- Job: form the light chamber behind a red lamp in an aircraft's plastic nose, and hold the lamp's circuit board. 100 a year.
- Datum: the pod's joint plane at z = 0; x to the left from the centreline, y aft, z up. All in millimetres.
- Skin: 2.5 thick, free-form, its surface supplied as a file. The housing seats on its inner face.
- The lamp opening has corners at (206, -946), (250, -838), (302, -800), (312, -858) and (270, -917), seen along z. A lens 7 thick fills it and reaches up to z = -152.
- Board: 60 × 30, two M3 screws 52 apart, LEDs within 40 × 22. It must be changeable from inside the pod with the housing in place.
- Light should leave only through the lens, with little lost inside.
- Splashes, sun, vibration; no other load.

White ABS reflects well without paint and bonds to the skin. I mould it, with everything drawn in one direction so that the tool stays simple; at 100 a year the tool must be cheap.

The housing is a roof at z = -125 with 2.2 mm walls and 1° of draft. Walls are needed only inboard and aft. In front and outboard the roof runs straight onto the skin. Every edge follows the skin's inner face with 0.2 mm left for glue.

The board closes a 42.5 × 25 mm window in the roof from above, so it comes off without touching the bonded joint. The window sits over the middle of the opening, turned 50° to lie roughly along it.

Two bosses, 8 mm across, stand 3 mm into the chamber. With the roof they give 5.2 mm of depth for 4 mm threaded inserts, and they still clear the lens by over 20 mm.

CAD program (CadQuery, mm):

```python
"""Left chin housing."""

from math import cos, dist, hypot, radians, sin, tan
import cadquery as cq

BOND = 0.2  # glue lines on the skins
DRAFT, RIB_DRAFT = 1, 0.6  # of moulded walls; of ribs, bosses and cores
BELT_Z, BELT_TILT = 572, 8  # the plane where shell and tub meet
TUB_WALL = 2.5
CREASES = [0, 10, 28, 48, 40, 0, 0, 0, 0, 0, 26, 0, 0]  # width of each line's blend, 0 if fully round; eased for the hot sheet
BELT_LINE = [(0, -1168), (50, -1160), (178, -1092), (300, -965), (338, -895), (408, -775), (402, -480), (392, -100), (414, 380), (462, 665), (372, 966), (186, 971), (0, 976)]
CROWN_Y = 468
CROWN_SHARES = (0.65, 0.3)
BELLY_Z = 55  # the height of the landing pads
TRANSOM_Y, TRANSOM_SLOPE = 642, 0.45  # where its plane meets the floor
FLANGE_SLOPE, BELLY_EDGE_X, TRANSOM_EDGE_X = tan(radians(1.5)), 315, 273  # inward of these edges belly and tail bulge a little, as draft
TUB_ROWS = [
    ([(0, -1146, 380), (50, -1138, 380), (176, -1072, 382), (294, -950, 392), (328, -880, 395), (396, -760, 402), (390, -475, 472), (368, -100, 526), (398, 380, 592), (450, 665, 620)], 368, 655),
    ([(0, -1000, 318), (60, -995, 318), (182, -950, 320), (276, -902, 325), (320, -842, 328), (356, -735, 328), (380, -480, 350), (378, -60, 390), (366, 330, 450), (442, 640, 480)], 364, 500),
    ([(0, -905, 200), (80, -895, 200), (198, -848, 205), (262, -842, 205), (308, -792, 205), (350, -700, 208), (372, -460, 218), (370, -100, 235), (360, 330, 260), (400, 570, 275)], 352, 280),
    ([(0, -600, 124), (125, -580, 120), (212, -680, 120), (258, -735, 104), (300, -700, 104), (338, -620, 104), (364, -400, 106), (362, -100, 110), (354, 300, 112), (362, 518, 112)], 344, 112),
    ([(0, -330, 55), (135, -330, 55), (216, -520, 55), (258, -610, 55), (294, -590, 55), (326, -530, 55), (356, -380, 55), (354, -100, 55), (347, 290, 55), (350, 500, 55)], 338, 55),
]
BELLY_LINE = [(0, -240), (140, -240), (228, -450), (256, -535), (282, -522), (300, -485), (326, -380), (324, -100), (322, 280), (322, 490), (316, 632), (158, 632), (0, 632)]
CHIN_BANDS, CHIN_COLUMNS = range(1, 5), range(32, 42)  # the patches of the skin round the left chin
INWARD = cq.Vector(-160, 160, 330)  # from the chin's skin into the tub, past the housing
STEPS = 8  # sample points along each patch
CHAMBER_WALL = 2.2
CHAMBER_DEPTH = 260
CHAMBER_R = 3.5  # outside, where a housing's wall meets its floor or roof
CHAMBER_PLAN = [(186, -1040, 10), (186, -930, 60), (234, -815, 40), (290, -776, 40), (400, -776, 10), (400, -1040, 10)]  # at the open end
CHAMBER_LEVEL = -125  # of the roof
LAMP_X, LAMP_Y, LAMP_ANGLE = 262, -865, 50  # of the board
LAMP_SCREWS = 52
LAMP_BOSS = (8, 3)
LAMP_WINDOW = (42.5, 25)

BELT = cq.Plane(origin=(0, 0, BELT_Z), xDir=(1, 0, 0), normal=(0, -sin(radians(BELT_TILT)), cos(radians(BELT_TILT))))


def outline(corners):
    """A closed wire through corners (u, v, radius), given clockwise."""
    corners = corners[::-1]
    wire = cq.Wire.makePolygon([cq.Vector(u, v, 0) for u, v, _ in corners], close=True)
    for u, v, r in corners:
        corner = min(wire.Vertices(), key=lambda p: dist(p.toTuple()[:2], (u, v)))
        wire = wire.fillet2D(r, [corner])
    return wire


def cage_ring(half, softness):
    """A whole level line of the cage from its half, with two more points beside each crease."""
    ring = half + [cq.Vector(-p.x, p.y, p.z) for p in half[-2:0:-1]]
    cage, widths = [], [width * softness for width in CREASES]
    for k, (p, width) in enumerate(zip(ring, widths + widths[-2:0:-1])):
        if width:
            before, after = [p + (q - p) * (width / hypot((q - p).Length, 3 * width)) for q in (ring[k - 1], ring[(k + 1) % len(ring)])]
            cage += [before, p, after]
        else:
            cage.append(p)
    return cage


def tub_cage():
    rows = [row + [(x, TRANSOM_Y + TRANSOM_SLOPE * z + FLANGE_SLOPE * (TRANSOM_EDGE_X - x), z) for x in (half, half / 2, 0)] for row, half, z in TUB_ROWS]
    rows[-1:] = [[(x, y, BELLY_Z - FLANGE_SLOPE * (BELLY_EDGE_X - x)) for x, y, *_ in row] for row in (rows[-1], BELLY_LINE)]
    rows += [[(x * share, CROWN_Y + (y - CROWN_Y) * share, BELLY_Z - FLANGE_SLOPE * BELLY_EDGE_X * (1 - CROWN_SHARES[0])) for x, y in BELLY_LINE] for share in CROWN_SHARES]
    rows = [[BELT.toLocalCoords(cq.Vector(*p)) for p in row] for row in rows]
    return [cage_ring(row, 5)[::-1] for row in ([cq.Vector(x, y, 0) for x, y in BELT_LINE], *rows)]


def span(a, b, c, d):
    """The Bezier points of the arc that four cage points in a row give."""
    return [(a + b * 4 + c) * (1 / 6), (b * 2 + c) * (1 / 3), (b + c * 2) * (1 / 3), (b + c * 4 + d) * (1 / 6)]


def arc_through(a, b, c, d):
    """The Bezier points of the arc through four evenly spaced points."""
    return [a, (b * 18 + d * 2 - a * 5 - c * 9) * (1 / 6), (c * 18 + a * 2 - d * 5 - b * 9) * (1 / 6), d]


def position(a, b, c, d, t):
    """The point at t on a Bezier arc."""
    s = 1 - t
    return a * s**3 + b * (3 * s * s * t) + c * (3 * s * t * t) + d * t**3


def heading(a, b, c, d, t):
    """The direction at t of a Bezier arc."""
    s = 1 - t
    return (b - a) * (s * s) + (c - b) * (2 * s * t) + (d - c) * (t * t)


def sunk(net, depth):
    """The net of the patch that lies depth under a patch."""

    def under(u, v):
        across = [position(*line, v) for line in net]
        n = heading(*across, u).cross(position(*(heading(*line, v) for line in net), u)).normalized()
        return position(*across, u) - n * depth

    lines = [arc_through(*(under(u / 3, v / 3) for u in range(4))) for v in range(4)]
    return [arc_through(*line) for line in zip(*lines)]


def bands(rows, depth):
    """The smooth cubic surface at a depth under the cage's chin, as bands of Bezier nets."""
    rows = [[a * 2 - b for a, b in zip(rows[0], rows[1])], *rows, [a * 2 - b for a, b in zip(rows[-1], rows[-2])]]
    arcs = [[span(*(row[k - j] for j in (3, 2, 1, 0))) for k in CHIN_COLUMNS] for row in rows]
    return [[sunk([span(*line) for line in zip(*four)], depth) for four in zip(*arcs[i:i + 4])] for i in CHIN_BANDS]


def skin(cage, depth):
    """All that lies inside the chin's surface at a depth under a cage."""
    nets = bands(cage, depth)
    columns, rows = len(nets[0]), len(nets)

    def sample(s, t):
        i, j = min(s // STEPS, columns - 1), min(t // STEPS, rows - 1)
        return position(*(position(*line, t / STEPS - j) for line in nets[j][i]), s / STEPS - i)

    points = [[sample(s, t) for t in range(rows * STEPS + 1)] for s in range(columns * STEPS + 1)]
    face = cq.Face.makeSplineApprox(points, tol=0.001, minDeg=3, maxDeg=3)

    # The lines between patches; the outermost lie one sample inside the edge
    across = [1, *range(STEPS, columns * STEPS, STEPS), columns * STEPS - 1]
    down = [1, *range(STEPS, rows * STEPS, STEPS), rows * STEPS - 1]
    us = [face.paramAt(points[s][rows * STEPS // 2])[0] for s in across]
    vs = [face.paramAt(points[columns * STEPS // 2][t])[1] for t in down]
    patches = [face.trim(u0, u1, v0, v1) for u0, u1 in zip(us, us[1:]) for v0, v1 in zip(vs, vs[1:])]

    # A prism on each patch, joined by leaving out the faces that two of them share
    sides = [side for patch in patches for side in cq.Solid.extrudeLinear(patch, INWARD).Faces()]
    centers = [side.Center() for side in sides]
    outside = [side for side, c in zip(sides, centers) if sum((c - other).Length < 0.001 for other in centers) == 1]
    return cq.Solid.makeSolid(cq.Shell.makeShell(outside))


def chamber_body(depth=0):
    wire = outline(CHAMBER_PLAN)
    if depth:
        wire = wire.offset2D(-depth)[0]
    start = CHAMBER_LEVEL - CHAMBER_DEPTH
    return (
        cq.Workplane("XY", origin=(0, 0, start))
        .newObject([wire.moved(cq.Location(cq.Vector(0, 0, start)))])
        .toPending()
        .extrude(CHAMBER_DEPTH - depth, taper=DRAFT)
        .faces(">Z")
        .edges()
        .fillet(CHAMBER_R - depth)
    )


def open_chamber():
    """A roof with its walls and the board's bosses, before it is trimmed to the skin."""
    # The inside of the roof, at the middle of the board's window
    seat = cq.Plane(
        origin=(LAMP_X, LAMP_Y, CHAMBER_LEVEL - CHAMBER_WALL),
        xDir=(cos(radians(LAMP_ANGLE)), sin(radians(LAMP_ANGLE)), 0),
        normal=(0, 0, -1),
    )
    screws = [(-LAMP_SCREWS / 2, 0), (LAMP_SCREWS / 2, 0)]
    d, height = LAMP_BOSS
    boss = cq.Solid.makeCone(d / 2 + height * tan(radians(RIB_DRAFT)), d / 2, height)
    bosses = cq.Workplane(seat).pushPoints(screws).eachpoint(lambda loc: boss.moved(loc), True)
    window = cq.Workplane(seat).box(*LAMP_WINDOW, 3 * CHAMBER_WALL)
    holes = (
        cq.Workplane(seat)
        .workplane(offset=-CHAMBER_WALL)
        .pushPoints(screws)
        .circle(4 / 2)
        .extrude(CHAMBER_WALL + height)
    )
    return chamber_body().cut(chamber_body(CHAMBER_WALL)).union(bosses).cut(window).cut(holes)


def make_left_chin_housing():
    """It is bonded to the inside of a skin, round a lens."""
    return open_chamber().intersect(cq.Workplane(obj=skin(tub_cage(), TUB_WALL + BOND)), clean=False)


result = make_left_chin_housing()
```
